The handle of a walking cane, held and leaned on by the user. It goes over the end of a bent metal tube.

- Tube: 27 mm outside. Measured back from its end face, it is straight and level for 65 mm, then bends downward at 54 mm centre-line radius.
- The handle's open end lies 82 mm back from the tube's end, so it covers the first 17 mm of the bend.
- Length for the hand: at least 100 mm.
- Load: 1,110 N downward at the middle of the hand.
- Used in rain, kept in heated rooms; it must stay tight on the tube.
- It should look like pale natural timber and feel warm.
- About 150 a year.

Beech gives the look and the warmth. I turn it from a billet with the grain along the axis, 113 mm long and 41 mm across. The socket is 27.4 mm, which leaves 0.2 mm all round for an elastic polyurethane, so the wood can swell and shrink on the metal. The wall is then 6.8 mm, and 3.8 mm at the 35 mm waist.

The tube bottoms at 82 mm, so the middle of the hand is backed by metal. The bend needs more room than a round socket gives: at the mouth, the tube's underside lies 17.2 mm below the grip's axis, against a socket radius of 13.7. I mill the mouth out by 3.8 mm on that side, 14 mm deep. This is the thin place, with 2 mm of wood at the relief's inner end and a fine edge at the face, and the glue has to back it. The free end has a 20 mm bore, 24 mm deep, which leaves 7 mm of wood before the socket.

The model, in FreeCAD:

```python
"""Grip, stood on its open end: z = 0 is that end, the tube's end face comes to z = 82, and -Y is down in use."""

import math

import FreeCAD as App
import Part
from FreeCAD import Vector

SHAFT_D = 27
GRIP_D = 41
GRIP_L = 113
GRIP_ROUND = 2
BEAD_R = 4
WAIST_D = 35
WAIST_Z = 21
SHOULDER_Z = 30
END_BORE_D = 20
END_BORE_L = 24
SOCKET_D = SHAFT_D + 0.4  # room for an elastic glue, on which the wood can swell and shrink
SOCKET_L = 82  # the tube bottoms here
MOUTH_SHIFT = 3.8  # the socket's mouth is let out toward the inside of the turn
MOUTH_L = 14

r = GRIP_D / 2
waist_depth = r - WAIST_D / 2
diag = math.sqrt(0.5)

# the arc to the waist starts upright at the bead
belly_h = WAIST_Z - BEAD_R
belly_r = (waist_depth**2 + belly_h**2) / (2 * waist_depth)
belly_angle = math.atan2(waist_depth, belly_h)
belly_mid = Vector(
    r - belly_r * (1 - math.cos(belly_angle)),
    0,
    BEAD_R + belly_r * math.sin(belly_angle),
)

# the arc from the waist runs out upright at the shoulder
shoulder_h = SHOULDER_Z - WAIST_Z
shoulder_r = (waist_depth**2 + shoulder_h**2) / (2 * waist_depth)
half_angle = math.atan2(waist_depth, shoulder_h)
shoulder_mid = Vector(
    r - shoulder_r * (1 - math.cos(half_angle)),
    0,
    SHOULDER_Z - shoulder_r * math.sin(half_angle),
)

bead_mid = Vector(r - BEAD_R * (1 - diag), 0, BEAD_R * (1 - diag))
round_mid = Vector(r - GRIP_ROUND * (1 - diag), 0, GRIP_L - GRIP_ROUND * (1 - diag))

p0 = Vector(0, 0, 0)
p1 = Vector(r - BEAD_R, 0, 0)
p2 = Vector(r, 0, BEAD_R)
p3 = Vector(WAIST_D / 2, 0, WAIST_Z)
p4 = Vector(r, 0, SHOULDER_Z)
p5 = Vector(r, 0, GRIP_L - GRIP_ROUND)
p6 = Vector(r - GRIP_ROUND, 0, GRIP_L)
p7 = Vector(0, 0, GRIP_L)

profile = Part.Wire([
    Part.LineSegment(p0, p1).toShape(),
    Part.Arc(p1, bead_mid, p2).toShape(),
    Part.Arc(p2, belly_mid, p3).toShape(),
    Part.Arc(p3, shoulder_mid, p4).toShape(),
    Part.LineSegment(p4, p5).toShape(),
    Part.Arc(p5, round_mid, p6).toShape(),
    Part.LineSegment(p6, p7).toShape(),
    Part.LineSegment(p7, p0).toShape(),
])
grip = Part.Face(profile).revolve(Vector(0, 0, 0), Vector(0, 0, 1), 360)

socket = Part.makeCylinder(SOCKET_D / 2, SOCKET_L)

# the mouth widens only the -Y half of the socket
socket_r = SOCKET_D / 2
m0 = Vector(socket_r, 0, 0)
m1 = Vector(-socket_r, 0, 0)
m2 = Vector(-socket_r, -MOUTH_SHIFT, 0)
m3 = Vector(socket_r, -MOUTH_SHIFT, 0)
mouth_outline = Part.Wire([
    Part.LineSegment(m0, m1).toShape(),
    Part.LineSegment(m1, m2).toShape(),
    Part.Arc(m2, Vector(0, -MOUTH_SHIFT - socket_r, 0), m3).toShape(),
    Part.LineSegment(m3, m0).toShape(),
])
mouth = Part.Face(mouth_outline).extrude(Vector(0, 0, MOUTH_L))

end_bore = Part.makeCylinder(END_BORE_D / 2, END_BORE_L, Vector(0, 0, GRIP_L - END_BORE_L))

result = grip.cut(socket).cut(mouth).cut(end_bore)
Part.show(result)
```
